Each foot of a paving clamp is a small screw jack. The user turns its spindle from above with a spanner, then drops a folding lock over the foot tube. This part is the top of the spindle.

- Spindle: M10 threaded rod, upright, reaching 12 mm into the part. The joint must hold 10 Nm in both directions.
- Spanner: 24 mm.
- Lock: hinges on a 5 mm cross pin, 20 mm above the part's underside; 32 mm between its cheeks.
- The underside turns on the foot tube's cap and carries only the hanging leg.
- Sand, rain and careless spanners.
- 600 a year.

A 24 mm hexagon bar already has the spanner flats, so the part is sawn from it at 28 mm, then drilled and tapped. Free-cutting steel suits three holes, two of them threaded, and light load.

An 8.5 mm hole runs right through, tapped M10 for the lowest 14.5 mm, which takes the rod's 12 mm. Threadlocker holds the rod. An M5 set screw enters from one flat, 6 mm up, and bears on it as a second guard against unscrewing.

The 5 mm cross hole lies 20 mm up and is reamed, so the hinge pin presses in. It runs from flat to flat, which keeps the drill from wandering and leaves 4 mm to each cheek of the lock. There are 8 mm of metal between its axis and the top. The head is zinc-plated.

The part in CadQuery (millimetres):

```python
"""Spindle head."""

import math
import cadquery as cq

JACK_HEAD_AF = 24
JACK_HEAD_H = 28
JACK_HEAD_THREAD = 12
JACK_PIN_D = 5
JACK_PIN_DOWN = 8

height = JACK_HEAD_H

thread = cq.Workplane("XY").circle(10 / 2).extrude(JACK_HEAD_THREAD + 2.5)  # M10
screw = (
    cq.Workplane("XZ", origin=(0, 0, JACK_HEAD_THREAD / 2))
    .circle(5 / 2)
    .extrude(-JACK_HEAD_AF)  # M5
)
pin = (
    cq.Workplane("XZ", origin=(0, 0, height - JACK_PIN_DOWN))
    .circle(JACK_PIN_D / 2)
    .extrude(JACK_HEAD_AF, both=True)
)

result = (
    cq.Workplane("XY")
    .polygon(6, 2 * JACK_HEAD_AF / math.sqrt(3))
    .circle(8.5 / 2)
    .extrude(height)
    .cut(thread)
    .cut(screw)
    .cut(pin)
)
```
